Please design the part that joins the magnet ring of a small outrunner motor to its shaft. Heights are measured down from the face on which the propeller's hub sits.

- Shaft: 6.53 mm seat, with an 8 mm flange 3.5 mm down.
- Steel ring: 26.00 mm bore, 28 mm outside, upper end 4.5 mm down.
- Fourteen magnets line the ring, each spanning 20° between radii 11.3 and 13 mm. Their upper ends are 7 mm down. They must be evenly spaced and must not creep round.
- Fixed coils reach up to 5.3 mm down within radius 10.2 mm, their iron core to 7 mm down within radius 11 mm, and a fixed bearing tube to 5 mm down within radius 5.5 mm.

Peak torque is 0.09 N m, and top speed 10,200 rpm. The coils need air. The motor works outdoors from -10 to 40 °C. Quantity: 18,000 a year.

At 10,200 rpm the ring must run true to the shaft, so I turn the bell from 6061-T6 bar and cut the 6.5 mm bore and the ring's spigot in one chucking. The shaft presses in by 0.03 mm.

The spigot is 26.05 mm, a 0.05 mm press in the ring. Cooling by 30 °C costs 26 x 11.9e-6 x 30 = 0.009 mm of that, so the joint stays tight at -10 °C. A 1 mm flange above it seats the ring's end.

Fourteen notches of 20.4° in the spigot's lower edge take the magnets. The teeth left between them are 1.5 mm tall. They space the magnets and take their torque, and the notch roofs set their height.

Six milled windows let air past the coils. They leave spokes 3.2 mm wide and about 2.3 mm thick. The spokes' underside clears the coils by 1 mm.

The part in FreeCAD (millimetres):

```python
"""Rotor bell. z points up from the motor's mounting face; the propeller's hub sits at z = 25.5, from which the brief measures down."""

import math
import FreeCAD as App
import Part
from FreeCAD import Vector

MOTOR_D = 28
STATOR_H = 12
STATOR_Z = 6.5
POLES = 14
MAGNET_ARC = 20
RING_BORE = 26
RING_TOP = 21
RING_PRESS = 0.05
MAGNET_TOP = STATOR_Z + STATOR_H
NOTCH_ARC, NOTCH_H = MAGNET_ARC + 0.4, 1.5   # the bell's teeth space the magnets and take their torque
BELL_Z, BELL_RIM, BELL_CEILING, BELL_TOP = MAGNET_TOP - NOTCH_H, 22, 22, 25.5
BELL_BORE, BELL_HUB_D = 24, 12
SPOKES, SPOKE_W, BELL_WINDOW_R = 6, 3.2, (6.8, 11.8)
SHAFT_SEAT_D = 6.5

ORIGIN, AXIS = Vector(0, 0, 0), Vector(0, 0, 1)


def polar(r, angle):
    return Vector(r * math.cos(math.radians(angle)), r * math.sin(math.radians(angle)), 0)


def spin(points):
    """Returns the body of revolution of an (r, z) outline."""
    outline = [Vector(r, 0, z) for r, z in points]
    return Part.Face(Part.makePolygon(outline + outline[:1])).revolve(ORIGIN, AXIS, 360)


def around(shape, count):
    """Returns count copies of a shape, evenly spaced about the z axis."""
    return [shape.rotated(ORIGIN, AXIS, i * 360 / count) for i in range(count)]


def bell_outline():
    r, spigot, hole = MOTOR_D / 2, (RING_BORE + RING_PRESS) / 2, SHAFT_SEAT_D / 2
    return [(BELL_BORE / 2, BELL_Z), (spigot - 0.15, BELL_Z), (spigot, MAGNET_TOP), (spigot, RING_TOP), (r, RING_TOP), (r, BELL_RIM),
            (r - 0.8, BELL_RIM + 0.8), (BELL_HUB_D / 2, BELL_TOP - 1), (BELL_HUB_D / 2, BELL_TOP), (hole, BELL_TOP), (hole, BELL_CEILING + 0.3),
            (hole + 0.3, BELL_CEILING), (BELL_WINDOW_R[0], BELL_CEILING), (BELL_BORE / 2, RING_TOP - 0.2)]


def bell_window():
    """Returns the cutter for the window on the +x side, between two spokes."""
    inner, outer = BELL_WINDOW_R
    # half the angle that the window spans at each radius
    a, b = [180 / SPOKES - math.degrees(math.asin(SPOKE_W / 2 / r)) for r in BELL_WINDOW_R]
    profile = Part.Wire([
        Part.Arc(polar(inner, -a), polar(inner, 0), polar(inner, a)).toShape(),
        Part.LineSegment(polar(inner, a), polar(outer, b)).toShape(),
        Part.Arc(polar(outer, b), polar(outer, 0), polar(outer, -b)).toShape(),
        Part.LineSegment(polar(outer, -b), polar(inner, -a)).toShape(),
    ])
    window = Part.Face(profile).extrude(Vector(0, 0, BELL_TOP))
    corners = [e for e in window.Edges if e.BoundBox.ZLength > BELL_TOP / 2]
    return window.makeFillet(1.6, corners)


def notch():
    """Returns the cutter for one magnet's notch, on the +x side."""
    points = [polar(BELL_BORE / 4, -NOTCH_ARC / 2), polar(MOTOR_D, -NOTCH_ARC / 2),
              polar(MOTOR_D, NOTCH_ARC / 2), polar(BELL_BORE / 4, NOTCH_ARC / 2)]
    return Part.Face(Part.makePolygon(points + points[:1])).extrude(Vector(0, 0, MAGNET_TOP))


bell = spin(bell_outline())
bell = bell.cut(around(bell_window(), SPOKES))
bell = bell.cut(around(notch(), POLES))

result = bell
Part.show(result)
```
